400 a year of these: the axle of the load roller near a pallet truck's fork tip.

All sizes are from the roller's middle, along the axle. The roller turns on two 6204 ball bearings, 20 mm bore and 14 mm wide, whose outer faces are at ±46.5 mm. A swinging arm holds the axle in two cheeks, from 49 to 65 mm on each side, bored to 20 mm. The fork's walls are at ±79 mm and nothing may touch them.

The roller carries 5.5 kN, or 7 kN with the load off centre, and rolls over floor joints all day. The axle itself doesn't need to turn. It must come out for roller changes with hand tools, from either side. Wet dirt gets in here.

Bearing bore and arm both ask for 20 mm, so the question is whether that is strong enough. Half of 7 kN acts at each bearing's middle, 39.5 mm out, and the cheek's middle is at 57 mm. The bending is 3,500 × 17.5 = 61 N m, or 78 MPa on a 20 mm bar. There is plenty left for knocks at floor joints.

I use hardened and ground shaft bar, bought to size. It needs no heat treatment or grinding here, and its hard skin resists wear in the cheeks. It is bare steel, though, and wet dirt would rust it fast in its bores, so it goes in with water-resistant grease over its whole length, renewed at each roller change. The diameter is a full 20 mm with no play taken off, since the bearings' inner rings sit on it.

A circlip groove near each end keeps it in place. The grooves are 130.5 mm apart, half a millimetre more than over the cheeks, and 1.3 mm wide for 1.2 mm rings. Outside each groove 3 mm of bar remain as a shoulder. The total of 139 mm leaves over 9 mm to each fork wall. For a roller change the forks are raised until their walls are clear of the axle. They stand on this axle, so they must then be propped on blocks, with the roller off the floor, before a ring is touched. Either ring can then come off, and the axle pushes out.

The part in FreeCAD (millimetres):

```python
"""Roller axle."""

import FreeCAD as App
import Part
from FreeCAD import Vector

CIRCLIP = {8: (7.6, 0.8, 0.3), 14: (13.4, 1, 0.8), 16: (15.2, 1, 1), 20: (19, 1.2, 1.7), 25: (23.9, 1.2, 2.4)}  # DIN 471: groove, thickness, grams
LEAD_IN, PIN_PLAY, PIN_END, GROOVE_PLAY = 0.5, 0.05, 3, 0.1
LINK_T = 12
JAW_GAP = 26
JAW_W = JAW_GAP + 2 * LINK_T
LUG_IN = 288
LUG_T = 15
ARM_CHEEK = (49, 65)
PIN_GRIPS = {"link": (20, JAW_W + 1), "axle": (20, 2 * ARM_CHEEK[1] + 0.5), "shaft": (25, 2 * (LUG_IN + LUG_T) + 1),
             "tiller": (16, 64.5), "strut": (8, 64.5)}  # diameter, length between the circlips


def outline(*corners):
    """A flat face through corners (u, v)."""
    points = [Vector(u, 0, v) for u, v in corners]
    return Part.Face(Part.makePolygon(points + points[:1]))


def shaft_profile(*steps):
    """Half the section of a shaft of steps (diameter, from, to), with both ends chamfered."""
    points = [(d / 2, z) for d, *ends in steps for z in ends]
    (r0, z0), (r1, z1) = points[0], points[-1]
    return outline((0, z0), (r0 - LEAD_IN, z0), (r0, z0 + LEAD_IN), *points[1:-1], (r1, z1 - LEAD_IN), (r1 - LEAD_IN, z1), (0, z1))


def groove(d, z0):
    """The step of a circlip groove that begins at z0."""
    return CIRCLIP[d][0], z0, z0 + CIRCLIP[d][1] + GROOVE_PLAY


def pin_steps(name):
    """Steps of a ground pin with a circlip groove at each end. The rollers' axle carries ball bearings, so it has no play."""
    d, grip = PIN_GRIPS[name]
    size = d if name == "axle" else d - PIN_PLAY
    neck, start, end = groove(d, grip / 2)
    return (size, -end - PIN_END, -end), (neck, -end, -start), (size, -start, start), (neck, start, end), (size, end, end + PIN_END)


name = "axle"

result = shaft_profile(*pin_steps(name)).revolve(Vector(0, 0, 0), Vector(0, 0, 1), 360)
Part.show(result)
```
